- Bearing piece between the foot of a lifter's arm and the front of its stainless crossbeam.
- Datum: centre of the beam's front face. The beam is 60 mm high with 2 mm walls.
- In front: a painted foot, 120 x 106 mm. Four M10 bolts at x ±42, z ±38 pass through.
- Behind, round each bolt: a sleeve, 16 mm outside and 11 inside, pressed on with 12.5 kN.
- When the pane is pushed fore and aft, the beam must not bear on the foot's hard edge at x ±60.
- Sliding clamps come in to x ±205. The bolts leave at most 4 mm for the thickness.
- Indoor use; 150 needed yearly.

A flat plate is enough, laser-cut from S235 and zinc plated. It is 210 mm long, 45 mm more than the foot at each end. Past the foot it can flex, so the pressure on the beam's thin wall fades out instead of ending at an edge.

Thickness is 3 mm, within what the bolts allow. The sleeves press on it with 12,500 / 106 mm² = 118 MPa, half of what S235 stands. Four 11 mm holes clear the bolts. The outline is 140 mm high, narrows to 28 mm at the ends and has 15 mm corner radii.

The part in OpenSCAD (millimetres):

```openscad
// Saddle, drawn lying flat: y points up the beam's front face, z out of it toward the foot.

$fn = 96;

M10_CLEAR = 11;
SIDES = [-1, 1];
BEAM_W = 60;
BOLT_SLEEVE_D = 16;  // welded to the beam, they locate it and take the bolts' 25 N m off its thin walls
FOOT_BOLTS = [for (x = [-42, 42], s = SIDES) [x, s * (BEAM_W + BOLT_SLEEVE_D) / 2]];
SADDLE_W = 210;
SADDLE_H = 140;
SADDLE_T = 3;
SADDLE_CORNER = [33, 56];
SADDLE_R = 15;

module outline() {
    x = SADDLE_W / 2;
    z = SADDLE_H / 2;
    dx = SADDLE_CORNER[0];
    dz = SADDLE_CORNER[1];
    half = [[x - dx, -z], [x, dz - z], [x, z - dz], [x - dx, z]];

    difference() {
        offset(r = SADDLE_R) offset(delta = -SADDLE_R)
            polygon(concat(half, [for (p = half) -p]));
        for (p = FOOT_BOLTS)
            translate(p) circle(d = M10_CLEAR);
    }
}

module saddle() {
    linear_extrude(height = SADDLE_T) outline();
}

saddle();
```
